- The last fork of a robot's telescopic drive shaft: it joins the lower universal joint to the tool's spindle.
- Datum: the joint's centre, z down the spindle.
- Joint: a 21.9 mm cross on an 8 mm pin, 36 mm long, in two flanged bushes, 10 mm outside, 5 mm long, with 1 mm flanges against the cross.
- Spindle: bearing inner rings, bore 25 and shoulder 29 mm, start at z = 36. The tool flange's journal fills them up to z = 40.
- Three M5 screws on a 15 mm circle come up through the journal and reach z = 30.5; a 5 × 16 dowel sits on the same circle.
- The screws must clamp the rings.
- Torque 18 N m peak, 23 at the pins when bent to 38°.
- 150 a year.

Fork and spindle end are one piece of 7075, with pilot and shoulder turned in one chucking so that they run true in the bearings. The fork is milled afterwards.

A 24 mm gap holds the cross between the bush flanges with 0.1 mm of play. The ears are 6 mm thick and 16 mm wide. At 23 N m each pin end pushes 23 / 0.029 = 790 N, and 20 mm further down the ear that bends it to about 75 MPa.

The shoulder, 29 mm across, lands on the rings at z = 36. The pilot ends at 39.5, half a millimetre short of the journal, so the screws pull on the rings and not on the journal's end. The M5 threads are 10.5 mm deep for 9 mm of screw, and their drill points stop 6.6 mm short of the fork's floor. The dowel is pressed in here, 8 mm deep.

CAD program (FreeCAD, mm):

```python
"""Spindle yoke."""

import math

import FreeCAD as App
import Part
from FreeCAD import Vector

PITCH = {3: 0.5, 4: 0.7, 5: 0.8, 6: 1, 8: 1.25, 10: 1.5, 16: 2}
TAP_DRILL = {3: 2.5, 4: 3.3, 5: 4.2, 6: 5, 8: 6.8, 10: 8.5}
LEAD_IN = 0.5
DOWEL_GRIP = 0.02  # an undersize reamer, where an m6 dowel has to stay put
LOWER_CROSS = 45
FORK_D, FORK_LENGTH, EAR_R, FORK_GAP, FORK_THROAT, FORK_FLATS, FORK_ROOT_R = 36, 24, 8, 24, 20, 27, 3
CROSS_PIN = (8, FORK_D)
BUSH = (CROSS_PIN[0], 10, 5, 15, 1)
SLIP = 0.02
BEARING = (25, 42, 9)
INNER_RING_D = 29
JOURNAL_TOP, JOURNAL_GAP = 5, 0.5  # the flange's journal ends short of the yoke, so that the screws clamp the inner rings
SPINDLE_PCD = 15
SPINDLE_THREAD_DEPTH = 10.5
SPINDLE_DOWEL = (5, 16)
DOWN = Vector(0, 0, -1)


def on_circle(pcd, count, first=0):
    angles = [math.radians(first + 360 * k / count) for k in range(count)]
    return [(pcd / 2 * math.cos(a), pcd / 2 * math.sin(a)) for a in angles]


def spin(profile):
    """Revolves a half section of (radius, z) about Z."""
    points = [Vector(0, r, z) for r, z in profile]
    face = Part.Face(Part.makePolygon(points + points[:1]))
    return face.revolve(Vector(0, 0, 0), Vector(0, 0, 1), 360)


def level(z):
    """Points at that height to drill from; x and y stay the piece's own."""
    return lambda points: [Vector(x, y, z) for x, y in points]


def sink(part, places, d, depth, lead_in=0):
    """Flat-bottomed holes that go down from each place."""
    for place in places:
        part = part.cut(Part.makeCylinder(d / 2, depth, place, DOWN))
        if lead_in:
            part = part.cut(Part.makeCone(d / 2 + lead_in, d / 2, lead_in, place, DOWN))
    return part


def pilot_depth(size, depth):
    return depth + 3 * PITCH[size]


def tap(part, places, size, depth):
    """Blind threads; the tap drill goes three pitches further."""
    part = sink(part, places, size, depth)
    return sink(part, places, TAP_DRILL[size], pilot_depth(size, depth))


def fork(hub, bush):
    """A yoke whose ears lie on the x axis; hub: the rest of its half section, from the fork's back."""
    far, r = FORK_D, FORK_ROOT_R
    blank = spin([(0, -2 * EAR_R), (FORK_D / 2, -2 * EAR_R), (FORK_D / 2, FORK_LENGTH), *hub])

    # the ears' outline, seen along x
    def at(y, z):
        return Vector(-far, y, z)

    bend = r * math.sqrt(0.5)
    root_y, root_z = EAR_R + r, FORK_FLATS - r
    outline = Part.Wire([
        Part.Arc(at(-EAR_R, 0), at(0, -EAR_R), at(EAR_R, 0)).toShape(),
        Part.LineSegment(at(EAR_R, 0), at(EAR_R, root_z)).toShape(),
        Part.Arc(at(EAR_R, root_z), at(root_y - bend, root_z + bend), at(root_y, FORK_FLATS)).toShape(),
        Part.LineSegment(at(root_y, FORK_FLATS), at(far, FORK_FLATS)).toShape(),
        Part.LineSegment(at(far, FORK_FLATS), at(far, LOWER_CROSS)).toShape(),
        Part.LineSegment(at(far, LOWER_CROSS), at(-far, LOWER_CROSS)).toShape(),
        Part.LineSegment(at(-far, LOWER_CROSS), at(-far, FORK_FLATS)).toShape(),
        Part.LineSegment(at(-far, FORK_FLATS), at(-root_y, FORK_FLATS)).toShape(),
        Part.Arc(at(-root_y, FORK_FLATS), at(-root_y + bend, root_z + bend), at(-EAR_R, root_z)).toShape(),
        Part.LineSegment(at(-EAR_R, root_z), at(-EAR_R, 0)).toShape(),
    ])
    part = blank.common(Part.Face(outline).extrude(Vector(2 * far, 0, 0)))

    gap = Part.makeBox(FORK_GAP, 2 * far, 2 * FORK_THROAT, Vector(-FORK_GAP / 2, -far, -FORK_THROAT))
    gap = gap.makeFillet(r, [e for e in gap.Edges if abs(e.Length - 2 * far) < 1e-6])
    part = part.cut(gap)
    return part.cut(Part.makeCylinder(bush[1] / 2, 2 * far, Vector(-far, 0, 0), Vector(1, 0, 0)))


SPINDLE_SEAT, SPINDLE_TIP, PILOT_R = LOWER_CROSS - BEARING[2], LOWER_CROSS - JOURNAL_TOP - JOURNAL_GAP, (BEARING[0] - SLIP) / 2
SPINDLE_HUB = [(INNER_RING_D / 2, FORK_FLATS), (INNER_RING_D / 2, SPINDLE_SEAT), (PILOT_R, SPINDLE_SEAT), (PILOT_R, SPINDLE_TIP - LEAD_IN), (PILOT_R - LEAD_IN, SPINDLE_TIP), (0, SPINDLE_TIP)]
SPINDLE_SCREWS, SPINDLE_PIN = on_circle(SPINDLE_PCD, 3), (-SPINDLE_PCD / 2, 0)

yoke = fork(SPINDLE_HUB, BUSH)
yoke = tap(yoke, level(SPINDLE_TIP)(SPINDLE_SCREWS), 5, SPINDLE_THREAD_DEPTH)
yoke = sink(yoke, level(SPINDLE_TIP)([SPINDLE_PIN]), SPINDLE_DOWEL[0] - DOWEL_GRIP, SPINDLE_DOWEL[1] / 2, LEAD_IN)

result = yoke.removeSplitter()
Part.show(result)
```
